Each of a spraying drone's two tanks needs a filling neck, 400 a year in all. The tank is moulded HDPE and can't be moulded with a good thread. It offers a round boss, 112 mm across at its foot and 14 mm high, whose side tapers by 17 degrees, with a 90 mm mouth in its top.

The cap has a 116 mm thread of 3 mm pitch, about 10 mm long, in a skirt that reaches 12 mm below its squeezed foam seal. The seal is a flat ring, 100 mm in bore, and wants about 150 N on a narrow rim. Farmers pour from cans and rinse the tank through this opening, so don't narrow the mouth. The joint to the tank must stay tight for good against pesticide and fertiliser.

A joint that stays tight for good on HDPE means a weld, and HDPE welds best to itself, so the neck is the same plastic. It is spin-welded on. Its underside is a tapered socket that fits the boss, with a ledge resting on the boss's top, and four blind 4 mm holes in the side take the welder's driver.

At 400 a year I turn it from thick tube and save an injection tool with a threaded core. Turning also gives a cleaner thread than the tank's mould could.

The body is 122 mm across and 40 mm high. The 116 mm thread takes the top 12 mm, four turns. Below it a 6 mm relief lets the threading tool run out, and the cap's skirt ends clear of the shoulder.

The bore is 98 mm at its narrowest, so the tank's 90 mm mouth stays the limit. It widens to 106 mm at the top, which leaves a 3 mm rim. There 150 N presses the seal with about 0.15 MPa.

The part in FreeCAD (millimetres):

```python
"""Filler neck."""

import math
import FreeCAD as App
import Part
from FreeCAD import Vector

NECK_TILT = 15
BOSS_D = 112
BOSS_H = 14
FILLER_D = 122
FILLER_H = 40
FILLER_THREAD = 116
FILLER_SHOULDER = 27
FILLER_BORE = 98
DRIVE_Z, DRIVE_D, DRIVE_DEPTH = 7, 4, 4  # blind holes for the driver that spin-welds the neck


def tan(degrees):
    return math.tan(math.radians(degrees))


def polar(r, degrees):
    return r * math.cos(math.radians(degrees)), r * math.sin(math.radians(degrees))


def half_section(corners):
    """(radius, z) corners as a face to revolve about Z."""
    points = [Vector(r, 0, z) for r, z in corners]
    return Part.Face(Part.makePolygon(points + points[:1]))


def drilled(d, depth, origin, way):
    """A hole that runs down from origin, against way."""
    clearance = 1
    return Part.makeCylinder(d / 2, depth + clearance, origin + way * clearance, way * -1)


FILLER_HOLES = [(Vector(*polar(FILLER_D / 2, a), DRIVE_Z), Vector(*polar(1, a), 0)) for a in (45, 135, 225, 315)]
BOSS_TAPER = NECK_TILT + 2


def filler_profile():
    thread, relief, r = FILLER_THREAD / 2, FILLER_THREAD / 2 - 2.2, BOSS_D / 2 + 0.05
    outside = [(FILLER_D / 2, 0), (FILLER_D / 2, FILLER_SHOULDER - 5), (relief, FILLER_SHOULDER - 5), (relief, FILLER_SHOULDER + 1), (thread, FILLER_SHOULDER + 1), (thread, FILLER_H - 2), (thread - 2, FILLER_H)]
    return outside, [(FILLER_BORE / 2 + 4, FILLER_H), (FILLER_BORE / 2 + 4, BOSS_H + 8), (FILLER_BORE / 2, BOSS_H + 4), (FILLER_BORE / 2, BOSS_H), (r - BOSS_H * tan(BOSS_TAPER), BOSS_H), (r, 0)]


outside, inside = filler_profile()
neck = half_section(outside + inside).revolve(Vector(0, 0, 0), Vector(0, 0, 1), 360)
neck = neck.cut([drilled(DRIVE_D, DRIVE_DEPTH, origin, way) for origin, way in FILLER_HOLES])

result = neck
Part.show(result)
```
